This base carries a small drone's cell, board and four arm pivots. In mm from ground under its centre, nose −y:
- Cell: 18.5 × 25 (along y) × 8; allow 1 for swelling, and air underneath.
- Flight board: underside z 13.8, 0.8 thick, 1.3 holes at (±11.1, ±6.3). Its lamps shine down 7.4 inward of each hinge and 1.35 off the diagonal, toward ±x; its switch handle leaves toward −x at z 13.1, and above it the charging socket, 4.25 wide, opens the same way from z 14.6.
- Roof: meets at z 14.8; 2.6 spigots, 0.8 long, enter the pivots from z 16.3.
- Arms: 6 wide, hinges at (±15.85, ±15.85), knuckle 9.5, z 12.2 to 18.6, floor bore 4.6, stop flange radius 5.9, 225° from the arm. Grooves of 120°, 0.3 deep, face inward when open and after 113°. Stop both; hold with 5 mN·m.
- Screws: 1.4 × 8 from below, heads 2.7 × 1.16.
- Lens bezel: 5.8, axis z 14.8; its ears, 8.4 across and 1.8 high, bear on the front wall from inside at y −13.5.

Arms bring 10 N, up or sideways, 17 from the hinge. Yearly need: 200,000.

One ABS injection moulding does the work of box, pivots and springs. Each pivot is a hollow 4.4 post, with 0.2 of play in the arm's bore and a socket for the roof's spigot. The screw head sinks into the lobe below.

Beside each post stands a detent finger, 7.5 tall and about 1 thick, 3.6 wide at its root and 1.8 at its tip. At roughly 4.5 N/mm, 0.18 of bend presses the nose home with 0.8 N. I estimate 15 mN·m to leave the groove, or 8 to 26 with friction; it needs a test. A window through the lobe lets tool steel form the nose's underside without a slide.

The sideways load is 170 N·mm, so solid corners back the stops and a toe ties the open one to the lobe.

The box ends at z 2.4, with four 14 × 2.1 slots for air. Pegs of 1.1 locate the board, and small windows pass the lamps' light.

CAD program (build123d, mm):

```python
"""Lower shell."""

import functools
import math
from build123d import *

HINGE_SQUARE = 31.7            # between neighbouring arm hinges
HINGE = HINGE_SQUARE / 2
FOLD = 113                     # degrees, anticlockwise, from open to stowed
CORNERS = {"front right": 225, "front left": 315, "rear left": 45, "rear right": 135}
ANTICLOCKWISE = ("front right", "rear left")
WALL = 0.95                    # a little over the least that fills in ABS
DRAFT = 1
LEAN = math.tan(math.radians(DRAFT))
PLAY = 0.1
LEAD_IN = 0.3
ROOT_R = 0.25
SEAM = 14.8                    # where the shells meet
SKIRT_BOTTOM = 12.1
WAIST_SIDE, WAIST_END = 13.7, 14.6
STOP_REACH = 6                 # the open stop's face ends this far from its hinge
FLANK_REACH = 5.4              # the stowed stop's face ends this far along the arm
NOTCH_X = 7.4
TAIL_Y = 13.4
TAIL_RECESS = (-6.9, 4.9)
TAIL_SLIT = 3.3
NOSE_SEAT = -13.5
COLLAR_D, COLLAR_FACE = 7.6, -15                         # round the lens
PORT_FACE = -14.2
PORT_CHIN = 11.3
PORT_CHIN_BOTTOM = 10.4
PORT_WIDTH = 4.9
KNUCKLE_D, KNUCKLE_BORE = 9.5, 7.4
KNUCKLE_ROOM = KNUCKLE_D / 2 + 0.2
LOBE_BOTTOM = 9.8
RIM_WIDTH, RIM_HEIGHT = 0.55, 0.3
LOBE_FACE, LOBE_FLOOR = LOBE_BOTTOM + RIM_HEIGHT, 11.1
LOBE_HOLLOW = 110              # half angle; toward its neck the lobe is solid
POST_D = 4.4
POST_TOP = 16.3
SPIGOT_D = 2.6
SPIGOT_LENGTH = 0.8
SCREW_SEAT, SCREW_WELL, SCREW_HOLE, SCREW_BOSS = SKIRT_BOTTOM - WALL, 3.1, 1.6, 5.2
BUTTRESS_R = 6.9
STOP_ANGLE, STOP_ROOT_R = 225, 0.35
NECK_REACH, NECK_HALF = 9.1, 3.2
FOOTING = 6.7                  # the neck widens under the stops, this far along each side from its hinge
FINGER_R, FINGER_ROOT, FINGER_TIP, FINGER_TOP = 5.15, 3.6, 1.8, 18.5     # detent finger
FINGER_FOOT, FINGER_ROOM = 11, NECK_HALF - WALL
GROOVE_DEPTH = 0.35
GROOVE_ANGLE = 120
NOSE_R, NOSE_ANGLE, NOSE_PRELOAD = 0.45, 56, 0.3         # 0.12 takes up the knuckle's play, and the rest keeps the finger bent
DETENT_WINDOW_R = 4
LAMP_WINDOW_R, LAMP_WINDOW, LAMP_SIDE = 7.4, (1.2, 1.6), 1.35
LAMP_RELIEF = 0.7              # the floor is bevelled under each lamp
MARK_D, MARK_DEPTH = 1, 0.15
LOBE_MARK_R = 2.9
BOX_WIDTH, BOX_LENGTH, BOX_BOTTOM, BOX_CORNER, BOX_EDGE = 21.4, 28.8, 2.4, 1.3, 0.6
BOX_INNER_CORNER = 2.4         # the corners carry the hinges
VENT_LENGTH, VENT_WIDTH, VENT_ROWS = 14, 2.1, (-10.9, -6.6, 6.6, 10.9)
LABEL, LABEL_DEPTH = (14.6, 8.2), 0.1
BOX_FLOOR = BOX_BOTTOM + WALL + LABEL_DEPTH
DIMPLE_X, DIMPLE_D = 8.7, 1.8
ARM_WIDTH = 6
BOARD_Z, BOARD_T = 13.8, 0.8
BOARD_TOP = BOARD_Z + BOARD_T
CAMERA_FRONT = -11.6
PEG_X = 11.1
PEG_Y = 6.3
PEG_D = 1.1
PEG_BOSS = 2.6
BEZEL_D = 5.8
BEZEL_EARS = 8.4
LENS_FRONT = -15.9


def polar(radius, degrees):
    return radius * math.cos(math.radians(degrees)), radius * math.sin(math.radians(degrees))


def turned(point, degrees):
    c, s = polar(1, degrees)
    return point[0] * c - point[1] * s, point[0] * s + point[1] * c


def hinge_place(angle):
    """On the hinge's axis at floor level, with +x along the open arm."""
    return Location((*polar(HINGE * math.sqrt(2), angle), 0), (0, 0, angle))


HINGES = [hinge_place(angle) for angle in CORNERS.values()]
PEGS = [(a * PEG_X, b * PEG_Y) for a in (-1, 1) for b in (-1, 1)]


def inset(points, by):
    """An anticlockwise outline moved inward, with mitred corners."""
    out = []
    for a, b, c in zip(points[-1:] + points[:-1], points, points[1:] + points[:1]):
        u, v = (Vector(b) - Vector(a)).normalized(), (Vector(c) - Vector(b)).normalized()
        shift = Vector(-u.Y - v.Y, u.X + v.X) * (by / (1 + u.dot(v)))
        out.append((b[0] + shift.X, b[1] + shift.Y))
    return out


def oblong(x0, x1, y0, y1):
    return [(x0, y0), (x1, y0), (x1, y1), (x0, y1)]


def prism(points, z0, z1, angle=DRAFT):
    """The outline at z0, drawn out to z1 and narrowing by the draft angle."""
    with BuildPart() as part:
        with BuildSketch(Plane.XY.offset(z0)):
            Polygon(*points, align=None)
        extrude(amount=abs(z1 - z0), dir=(0, 0, z1 - z0))
        draft(part.faces().filter_by(Axis.Z, reverse=True), Plane((0, 0, z0), z_dir=(0, 0, z1 - z0)), angle)
    return part.part


def spun(profile, start=0, end=360):
    """A profile of (radius, z) revolved about z."""
    with BuildPart() as part:
        with BuildSketch(Plane.XZ.rotated((0, 0, start))):
            Polygon(*profile, align=None)
        revolve(axis=Axis.Z, revolution_arc=end - start)
    return part.part


def pin(d, z0, z1, angle=DRAFT):
    """A round of diameter d at z0 that narrows toward z1."""
    return spun([(0, z0), (d / 2, z0), (d / 2 - abs(z1 - z0) * math.tan(math.radians(angle)), z1), (0, z1)])


def vee(angle, radius, length):
    """A vee that opens toward +x; its point is rounded about the origin."""
    point = Vector(-radius / math.sin(math.radians(angle / 2)), 0)
    with BuildSketch() as outline:
        Polygon(point, *[point + polar(length, side * angle / 2) for side in (-1, 1)], align=None)
        fillet(outline.vertices().sort_by(Axis.X)[0], radius)
    return outline.sketch


def body_outline():
    """Each side runs from the stop of one stowed arm through its waist to the stop of the next open arm."""
    flank = [Vector(HINGE, -HINGE) + Vector(turned((along, ARM_WIDTH / 2), FOLD - 45)) for along in (KNUCKLE_D / 4, FLANK_REACH)]
    points = []
    for side, waist in enumerate((WAIST_SIDE, WAIST_END) * 2):
        run = [*((p.X, p.Y) for p in flank), (waist, 0), (HINGE, HINGE - STOP_REACH), (HINGE, HINGE - 0.75 * KNUCKLE_D / 2)]
        points += [turned(p, 90 * side) for p in run]
    return points


def nose_seat(z0, z1):
    """The front wall is flat inside, where the bezel's ears bear."""
    return prism(oblong(-BEZEL_EARS / 2 - 1, BEZEL_EARS / 2 + 1, -HINGE, NOSE_SEAT), z0, z1, -DRAFT)


def lens_hole():
    with BuildPart() as hole:
        with BuildSketch(Plane.XZ.offset(-CAMERA_FRONT)):
            with Locations((0, SEAM)):
                Circle(BEZEL_D / 2 + PLAY)
        extrude(amount=CAMERA_FRONT - LENS_FRONT)
    return hole.part


def collar(z1):
    """One shell's half of the ring round the lens, from the seam toward z1."""
    with BuildPart() as ring:
        with BuildSketch(Plane.XZ.offset(-NOSE_SEAT)):
            with Locations((0, SEAM)):
                Circle(COLLAR_D / 2)
        extrude(amount=NOSE_SEAT - LENS_FRONT)
        add(prism(oblong(-COLLAR_D, COLLAR_D, COLLAR_FACE, NOSE_SEAT - WALL / 2), SEAM, z1), mode=Mode.INTERSECT)
    return ring.part


def port(z1):
    """The opening for the charging socket and the switch, from the seam to z1."""
    return prism(oblong(PORT_FACE - 1, PORT_FACE + 2, -PORT_WIDTH / 2, PORT_WIDTH / 2), SEAM, z1)


def knuckle_room(z0, z1):
    """Room for an arm's knuckle, and beside it for the detent finger."""
    with BuildPart() as room:
        add(pin(2 * KNUCKLE_ROOM, z0, z1, DRAFT / 2))
        add(prism(oblong(-BUTTRESS_R - WALL, -POST_D * 0.75, -FINGER_ROOM - PLAY, FINGER_ROOM + PLAY), z0, z1))
    return room.part


def buttress(reach, z1):
    """Fills the corners behind both stops of a hinge, from the seam to z1."""
    with BuildPart() as blocks:
        add(prism(oblong(-reach, 0, POST_D / 2, reach + WALL), SEAM, z1, -DRAFT))
        mirror(about=Plane.XZ)
    return blocks.part


def battery_box(wall):
    with BuildPart() as box:
        with BuildSketch(Plane.XY.offset(SKIRT_BOTTOM + wall)):
            RectangleRounded(BOX_WIDTH - 2 * wall, BOX_LENGTH - 2 * wall, BOX_INNER_CORNER if wall else BOX_CORNER)
        extrude(amount=(BOX_FLOOR if wall else BOX_BOTTOM) - SKIRT_BOTTOM - wall, taper=DRAFT)
        fillet(box.faces().sort_by(Axis.Z)[0].edges(), BOX_EDGE - wall / 3)
    return box.part


def finger_pocket():
    """The well that frees a detent finger down to its foot, and lets the lamp above it shine on its window."""
    end, floor = WALL - NECK_REACH, SKIRT_BOTTOM + WALL
    with BuildPart() as pocket:
        add(prism(oblong(end, -FINGER_R + PLAY / 2, -FINGER_ROOM, FINGER_ROOM), floor, FINGER_FOOT))
        with BuildSketch(Plane.XZ):
            Polygon((end - LAMP_RELIEF, floor), (end + PLAY, floor - LAMP_RELIEF - PLAY), (end + PLAY, floor), align=None)
        extrude(amount=FINGER_ROOM - PLAY, both=True)
    return pocket.part


def detent_window():
    """The steel that forms the underside of the finger's nose comes up through here."""
    half = FINGER_ROOT / 2 + PLAY
    with BuildPart() as window:
        add(prism(oblong(-FINGER_R - PLAY, -DETENT_WINDOW_R + PLAY, -half, half), LOBE_BOTTOM, FINGER_TOP - WALL, 0.8 * DRAFT))
        fillet(window.faces().sort_by(Axis.X)[-1].edges().filter_by(lambda e: e.length > FINGER_ROOT + 1), WALL / 2)
    return window.part


def seat_radius(round_r):
    """From the hinge's axis to the centre of a round that lies in a groove."""
    return KNUCKLE_D / 2 - GROOVE_DEPTH + round_r / math.sin(math.radians(GROOVE_ANGLE / 2))


def detent_finger():
    """It clicks into the knuckle's grooves at both ends of the fold, and rubs on the knuckle between them; it is drawn unbent."""
    back, front = -FINGER_R - WALL - 1.5 * PLAY, 2 * PLAY - FINGER_R
    tip = NOSE_PRELOAD - seat_radius(NOSE_R) + NOSE_R
    with BuildPart() as nose:
        with BuildSketch(Plane.XY.offset(FINGER_TOP)):
            with Locations((tip - NOSE_R, 0)):
                add(vee(NOSE_ANGLE, NOSE_R, 2 * WALL), rotation=180)
        extrude(amount=-WALL)
        split(bisect_by=Plane((tip - LEAD_IN - PLAY, 0, FINGER_TOP), z_dir=(1, 0, 1)), keep=Keep.BOTTOM)
        split(bisect_by=Plane.YZ.offset(-FINGER_R), keep=Keep.TOP)
    with BuildPart() as finger:
        with BuildSketch(Plane.YZ):
            Polygon((-FINGER_ROOT / 2, FINGER_FOOT), (FINGER_ROOT / 2, FINGER_FOOT), (FINGER_TIP / 2, FINGER_TOP), (-FINGER_TIP / 2, FINGER_TOP), align=None)
        extrude(amount=back)
        add(prism(oblong(back, front, -FINGER_ROOT, FINGER_ROOT), FINGER_FOOT, FINGER_TOP), mode=Mode.INTERSECT)
        add(nose.part)
        add(detent_window(), mode=Mode.SUBTRACT)
    return finger.part


def knuckle_seat():
    """The knuckle's room down to the lobe, rounded at the foot of the stops."""
    with BuildPart() as seat:
        add(pin(2 * KNUCKLE_ROOM, SEAM, SKIRT_BOTTOM, DRAFT / 2))
        fillet(seat.faces().sort_by(Axis.Z)[0].edges(), STOP_ROOT_R)
    return seat.part


def toe_outline():
    """From the end of the open stop, tangent to the lobe."""
    return [polar(POST_D, STOP_ANGLE - 10), polar(STOP_REACH, STOP_ANGLE - 5), polar(STOP_REACH, STOP_ANGLE), polar(KNUCKLE_D / 2 - PLAY, STOP_ANGLE + 35)]


def stop_toe():
    """A web under the flange and a bevel on it tie the open stop to the lobe."""
    with BuildPart() as toe:
        add(prism(toe_outline(), SKIRT_BOTTOM, LOBE_BOTTOM))
        add(prism(oblong(POST_D, STOP_REACH - LEAD_IN, -WALL, STOP_ROOT_R), SKIRT_BOTTOM, SKIRT_BOTTOM + STOP_ROOT_R + PLAY, 40), rotation=(0, 0, STOP_ANGLE))
    return toe.part


def post():
    """The pivot, hollow for the screw, with a socket for the roof's spigot."""
    r, socket, floor = POST_D / 2, (SPIGOT_D + PLAY) / 2, POST_TOP - SPIGOT_LENGTH - PLAY
    top = r - (POST_TOP - SKIRT_BOTTOM) * LEAN * 0.6
    return spun([(SCREW_HOLE / 2, SKIRT_BOTTOM), (r + ROOT_R, SKIRT_BOTTOM), (r, SKIRT_BOTTOM + ROOT_R), (top, POST_TOP - LEAD_IN), (top - 0.2, POST_TOP),
                 (socket + PLAY, POST_TOP), (socket, POST_TOP - LEAD_IN), (socket, floor), (SCREW_HOLE / 2, floor)])


@functools.cache
def lower_room():
    """All that is hollow in the lower shell, from its open side."""
    floor = SKIRT_BOTTOM + WALL
    with BuildPart() as room:
        add(prism(inset(body_outline(), WALL), SEAM, floor))
        add(nose_seat(SEAM, floor), mode=Mode.SUBTRACT)
        add(prism(oblong(TAIL_RECESS[0] + TAIL_SLIT, TAIL_RECESS[1] - TAIL_SLIT, TAIL_Y, HINGE), SEAM, floor, -DRAFT), mode=Mode.SUBTRACT)
        with Locations(*HINGES):
            add(buttress(BUTTRESS_R, floor), mode=Mode.SUBTRACT)
        add(battery_box(WALL))
        with BuildSketch(Plane.XY.offset(floor)):         # the cell's lead-in
            RectangleRounded(BOX_WIDTH - 2 * WALL + 2 * LEAD_IN, BOX_LENGTH - 2 * WALL - 2 * LEAD_IN, BOX_INNER_CORNER)
        extrude(amount=-2 * LEAD_IN, taper=35)
        add(prism(inset(oblong(PORT_FACE, -NOTCH_X, -PORT_CHIN / 2, PORT_CHIN / 2), WALL), SEAM, PORT_CHIN_BOTTOM + WALL))
        add(port(PORT_CHIN_BOTTOM + WALL))
        with Locations(*HINGES):
            add(knuckle_room(SEAM, floor))
            add(knuckle_seat())
            add(spun([(SCREW_BOSS / 2, SKIRT_BOTTOM), (SCREW_BOSS / 2 + PLAY, LOBE_FLOOR), (KNUCKLE_BORE / 2, LOBE_FLOOR), (KNUCKLE_BORE / 2 + PLAY, SKIRT_BOTTOM)],
                     -LOBE_HOLLOW, LOBE_HOLLOW))
            add(finger_pocket())
    return room.part


@functools.cache
def make_lower_shell():
    r, floor = KNUCKLE_D / 2, SKIRT_BOTTOM + WALL
    screw_way = spun([(0, LOBE_BOTTOM), (r - RIM_WIDTH, LOBE_BOTTOM), (r - RIM_WIDTH - PLAY, LOBE_FACE), (SCREW_WELL / 2 + PLAY, LOBE_FACE), (SCREW_WELL / 2, SCREW_SEAT),
                      (SCREW_HOLE / 2, SCREW_SEAT), (SCREW_HOLE / 2, SKIRT_BOTTOM), (0, SKIRT_BOTTOM)])
    with BuildPart() as footings:
        with Locations(*HINGES):
            add(prism([polar(FOOTING * math.sqrt(2), a) for a in (90, 180, 270)], SKIRT_BOTTOM, LOBE_BOTTOM))
        add(prism(body_outline(), SEAM, LOBE_BOTTOM), mode=Mode.INTERSECT)
    with BuildPart() as shell:
        add(prism(body_outline(), SEAM, SKIRT_BOTTOM))
        add(footings.part)
        add(battery_box(0))
        add(collar(LOBE_BOTTOM))
        add(prism(oblong(PORT_FACE, -NOTCH_X, -PORT_CHIN / 2, PORT_CHIN / 2), SEAM, PORT_CHIN_BOTTOM))
        with Locations(*HINGES):
            add(pin(KNUCKLE_D, SKIRT_BOTTOM, LOBE_BOTTOM))
            add(stop_toe())
            add(prism(oblong(-NECK_REACH, -POST_D * 0.75, -NECK_HALF, NECK_HALF), SKIRT_BOTTOM, LOBE_BOTTOM))
        add(lower_room(), mode=Mode.SUBTRACT)
        add(lens_hole(), mode=Mode.SUBTRACT)
        with Locations(*HINGES):
            add(post())
            add(screw_way, mode=Mode.SUBTRACT)
            add(detent_window(), mode=Mode.SUBTRACT)
            add(detent_finger())
        with BuildSketch(Plane.XY.offset(LOBE_FLOOR)):    # lamp windows, beside the box
            for place, side in zip(HINGES, (-1, 1, -1, 1)):
                with Locations(place * Location((-LAMP_WINDOW_R, side * LAMP_SIDE))):
                    RectangleRounded(*LAMP_WINDOW, 0.4)
        extrude(amount=LOBE_BOTTOM - LOBE_FLOOR, mode=Mode.SUBTRACT)
        with Locations(*[hinge_place(angle) * Location((LOBE_MARK_R, 0)) for name, angle in CORNERS.items() if name not in ANTICLOCKWISE]):
            add(pin(MARK_D, LOBE_FACE, LOBE_FACE + MARK_DEPTH), mode=Mode.SUBTRACT)
        peg, end = PEG_D / 2, BOARD_TOP - PLAY / 2
        with Locations(*PEGS):                            # the board's seats and pegs
            add(spun([(0, floor - WALL / 2), (PEG_BOSS / 2, floor - WALL / 2), (PEG_BOSS / 2 - PLAY / 2, BOARD_Z), (peg, BOARD_Z), (peg, end - LEAD_IN), (peg - 0.2, end), (0, end)]))
        with BuildSketch(Plane.XY.offset(BOX_BOTTOM)):
            with Locations(*[(0, y) for y in VENT_ROWS]):
                SlotOverall(VENT_LENGTH, VENT_WIDTH)
        extrude(amount=BOX_FLOOR - BOX_BOTTOM, taper=DRAFT, mode=Mode.SUBTRACT)
        with BuildSketch(Plane.XY.offset(BOX_BOTTOM)):
            RectangleRounded(*LABEL, 1)
            with GridLocations(2 * DIMPLE_X, 0, 2, 1):
                Circle(DIMPLE_D / 2)
        extrude(amount=LABEL_DEPTH, mode=Mode.SUBTRACT)
    return shell.part


result = make_lower_shell()
```
